Protect one corner of a quadcopter's upper plate, so that it neither chips nor marks walls. Datum: the nearby rotor's axis, at the plate's top face; x and y point outward to the corner.

Requirements:
- The plate is 2 mm thick. Its round rim runs from 26.5 to 28.8 mm radius.
- At (16.8, 23.2) the rim has a boss of 2.7 mm radius with a 2.2 mm hole. The inside corners between boss and rim have 0.8 mm radius. An M2 screw goes down through it into a post.
- Two 1.6 mm holes lie at 25.7 mm radius, at 26° and 90°, in small tabs of 2 mm radius.
- Blades turn 12.7 mm below the plate; nothing may hang near them.
- Knocks of about 50 N from the side, many times over.
- The craft's body may grow at most 5 mm beyond the rim.
- Replaceable on site.
- 2,400 a year for this hand; the craft's other two corners take the mirrored shape.

Repeated knocks call for something that gives and springs back: TPU. At 2,400 a year of one shape, a simple mould is reasonable.

The section is an angle. A 1 mm cap lies on the rim and a skirt hangs over its edge, 2 mm deep, so it ends flush with the plate's underside and stays away from the blades. The skirt reaches 30.6 mm radius, 1.8 mm beyond the rim. It runs from 8° to 109° and thins toward both ends, down to 29.6 mm radius, so that less is left to catch: a square step of 0.8 mm at each end instead of 1.8 mm.

The screw through the boss holds the middle, where a lobe of 4.2 mm radius wraps the boss. One screw alone would let the ends lift. Two pegs, 1.8 mm across, therefore push into the 1.6 mm holes and grip by their own squeeze. Their tips are tapered over 0.6 mm to start them by hand. The skirt has 0.05 mm of play round the rim.

CAD program (build123d, mm):

```python
"""Bumper A. Rear left and front right, about the rotor's axis; z = 0 lies on the plate."""

import math
from build123d import *

M2_CLEAR = 2.2
PLATE_T = 2.0
MOTOR_X, MOTOR_Y = 34.8, 32.3
RIM_R = 28.8
CORNER_X, CORNER_Y = 51.6, 55.5
CORNER_BOSS_R = 2.7
ROUTER_R = 0.8
TAB_AT, TAB_R, TAB_ANGLES, PEG_D = 25.7, 2.0, (26, 90), 1.6
BUMPER_T, BUMPER_IN, BUMPER_OUT, BUMPER_TIP, BUMPER_LOBE = 1.0, 26.7, 30.6, 29.6, 4.2
BUMPER_FROM, BUMPER_TO, BUMPER_RUN_OUT, BUMPER_PLAY, PEG_GRIP, PEG_TIP = 8, 109, 16, 0.05, 0.2, 0.6
DOWN = (Align.CENTER, Align.CENTER, Align.MAX)


def polar(r, angle, about=(0, 0)):
    return about[0] + r * math.cos(math.radians(angle)), about[1] + r * math.sin(math.radians(angle))


def outline(points, mirrored=False):
    """A face through (x, y) points; (x, y, r) is reached by an arc, clockwise if r > 0. mirrored: the points are one half, from and to x = 0."""
    with BuildSketch(mode=Mode.PRIVATE) as face:
        with BuildLine():
            for a, b in zip(points, points[1:] + ([] if mirrored else points[:1])):
                RadiusArc(a[:2], b[:2], b[2]) if len(b) > 2 else Line(a[:2], b)
            if mirrored:
                mirror(about=Plane.YZ)
        make_face()
    return face.sketch_local


def corners(sketch):
    """The vertices at which a sketch's edges meet at an angle."""
    ends = [(e.position_at(t), e.tangent_at(t)) for e in sketch.edges() for t in (0, 1)]
    ways = lambda v: [way for at, way in ends if (at - Vector(v)).length < 1e-4]
    return [v for v in sketch.vertices() if len(w := ways(v)) == 2 and abs(w[0].dot(w[1])) < 0.985]


def near(vertices, points, within):
    return [v for v in vertices if any(math.dist((v.X, v.Y), p) < within for p in points)]


post, tabs = (CORNER_X - MOTOR_X, CORNER_Y - MOTOR_Y), [polar(TAB_AT, a) for a in TAB_ANGLES]
first, last = BUMPER_FROM + BUMPER_RUN_OUT, BUMPER_TO - BUMPER_RUN_OUT
with BuildPart() as bumper:
    with BuildSketch() as cap:
        add(outline([polar(RIM_R - 0.4, BUMPER_FROM), polar(BUMPER_TIP, BUMPER_FROM), (*polar(BUMPER_OUT, first), -19), (*polar(BUMPER_OUT, last), -BUMPER_OUT), (*polar(BUMPER_TIP, BUMPER_TO), -19),
                     polar(RIM_R - 0.4, BUMPER_TO), polar(BUMPER_IN, BUMPER_TO - 11), (*polar(BUMPER_IN, BUMPER_FROM + 11), BUMPER_IN)]))
        with Locations(post):
            Circle(BUMPER_LOBE)
        Circle(BUMPER_IN, mode=Mode.SUBTRACT)
        fillet(near(corners(cap.sketch_local), [post], 5), 5)
        with Locations(*tabs):
            Circle(TAB_R)
        fillet(near(corners(cap.sketch_local), tabs, 2.5), ROUTER_R)
    extrude(amount=BUMPER_T)
    with BuildSketch() as skirt:
        add(cap.sketch_local)
        Circle(RIM_R + BUMPER_PLAY, mode=Mode.SUBTRACT)
        with Locations(post):
            Circle(CORNER_BOSS_R + BUMPER_PLAY, mode=Mode.SUBTRACT)
        fillet(near(corners(skirt.sketch_local), [post], 3), ROUTER_R)
        with Locations(*tabs):
            Circle((PEG_D + PEG_GRIP) / 2)
    extrude(amount=-PLATE_T)
    with Locations(*[(*tab, -PLATE_T) for tab in tabs]):
        Cone(PEG_D / 4, (PEG_D + PEG_GRIP) / 2, PEG_TIP, align=DOWN)
    with Locations(Location((*post, BUMPER_T))):
        Hole(M2_CLEAR / 2)

result = bumper.part
```
